Each motor pod of a drone shows a lamp through a notch in its plastic cover. The notch needs a window that also holds the lamp board.

Depths are measured inward from the outer face of the cover's front wall, at its upper edge:
- The wall is 2 mm thick and leans inward 2° toward the bottom.
- The notch is open at the top and 12 mm deep. It is 30.2 mm wide at the top and 29.8 mm at the bottom.
- The lamp board stands upright, 26.2 mm wide, 13.8 mm high and 1.6 mm thick, with its front face 5.9 mm in. It rests on the cover's floor, 14 mm below the upper edge.
- Inside the cover there is 35 mm of width and 15 mm of depth.
- The pod's upper half closes over the notch and keeps everything down.
- Both window and board drop in from above, without screws or glue.
- Splashes, sun, and knocks from grass and stones.
- 1,800 a year.

The window has to let light through and survive knocks, so it is moulded in polycarbonate. The grade must be UV-stabilised, for plain polycarbonate yellows and grows brittle in the sun. Everything it does fits into one outline drawn straight up for 12 mm. With 0.5° of draft it leaves a simple two-part mould without slides. The sizes below are those at the bottom: toward the top, the draft takes 0.2 mm off each wall and adds as much to each gap.

The outline is a U, 29.6 mm wide between its flanges: a 1.5 mm front pane, and two legs that run back inside the cover. On each side an outer and an inner flange hold the edge of the notch between them. The gap is 2.7 mm for a 2 mm wall, because the wall leans about 0.4 mm over the height.

The pane is set back 1.5 mm from the front of the outer flanges, so that 1 mm of its foot stands on the notch's floor. Level with the flanges, it would hang 0.5 mm in front of the leaning wall, and splashes from below could reach the lamp board through this slit. The foot rests on the floor without a seal, and a little water can still creep under it, so the board needs a coat of clear protective varnish.

At a sharp corner a knock can start a crack in polycarbonate. The corners where the legs meet the pane and the outer flanges therefore have a radius of 0.3 mm, which stays clear of the notch's edges.

Farther back, two small ribs on each leg form a groove 1.7 mm wide for the 1.6 mm board. Varnish on both faces could use up this 0.1 mm of play, so a strip 1.5 mm wide along each side edge of the board must stay bare. The grooves' floors are 26.6 mm apart, so the board slides down with 0.4 mm to spare. It then stands 4.5 mm behind the pane, which gives the light room to spread.

CAD program (FreeCAD, mm):

```python
"""Lens. Outer and inner flanges take the cover's wall; two ribs on each leg take the lamp board.

x points out of the cover, whose outer face is at x = 48 at its upper edge; z = 0 is the notch's floor, 12 mm below that edge.
"""

import math

import FreeCAD as App
import Part
from FreeCAD import Vector

LAMP_T = 1.6
LAMP_X = 40.5
NOSE_X = 48
COVER_WALL = 2
LENS_W, LENS_H, LENS_WALL = 29.6, 12, 1.5
CORNER_R = 0.3                                 # where the legs meet pane and outer flanges, against cracks
DRAFT = 0.00873                                # 0.5°, for each millimetre of height

y, face, inner, rib = LENS_W / 2, NOSE_X + 0.1, NOSE_X - COVER_WALL - 0.6, LENS_W / 2 - LENS_WALL - 1.3
leg, front, back = y - LENS_WALL, LAMP_X + LAMP_T + 0.05, LAMP_X - 0.05
# the pane is set back behind the outer flanges, and stands on the notch's floor
half = [(face, leg), (face + LENS_WALL, leg), (face + LENS_WALL, y + 1), (face + 1, y + 1.8), (face, y + 1.8), (face, y), (inner, y), (inner, y + 1.3), (inner - 1.3, y + 1.3), (inner - 1.3, y),
        (back - 1.3, y), (back - 1.3, rib), (back, rib), (back, leg), (front, leg), (front, rib), (front + 1.3, rib), (front + 1.3, leg), (face - LENS_WALL, leg)]

def outline(z):
    """The outline at that height, its walls drawn in by the draft."""
    inset, drawn = DRAFT * z, []
    radius = CORNER_R + inset
    points = [Vector(px, py, z) for px, py in (*half, *[(px, -py) for px, py in reversed(half)])]
    for a, b, c in zip(points[-1:] + points[:-1], points, points[1:] + points[:1]):
        u, w = (b - a).normalize(), (c - b).normalize()
        corner = b + (w - u) * (inset / u.cross(w).z)
        if face - 2 < b.x < face + 1 and abs(b.y) < y + 1:
            # start, middle and end of the arc in a square corner
            middle = corner + (w - u) * (radius * (1 - math.sqrt(0.5)))
            drawn.append((corner - u * radius, middle, corner + w * radius))
        else:
            drawn.append((corner,))
    edges = []
    for last, corner in zip(drawn[-1:] + drawn[:-1], drawn):
        edges.append(Part.LineSegment(last[-1], corner[0]).toShape())
        if len(corner) == 3:
            edges.append(Part.Arc(*corner).toShape())
    return Part.Wire(edges)


result = Part.makeLoft([outline(0), outline(LENS_H)], True, True)
Part.show(result)
```
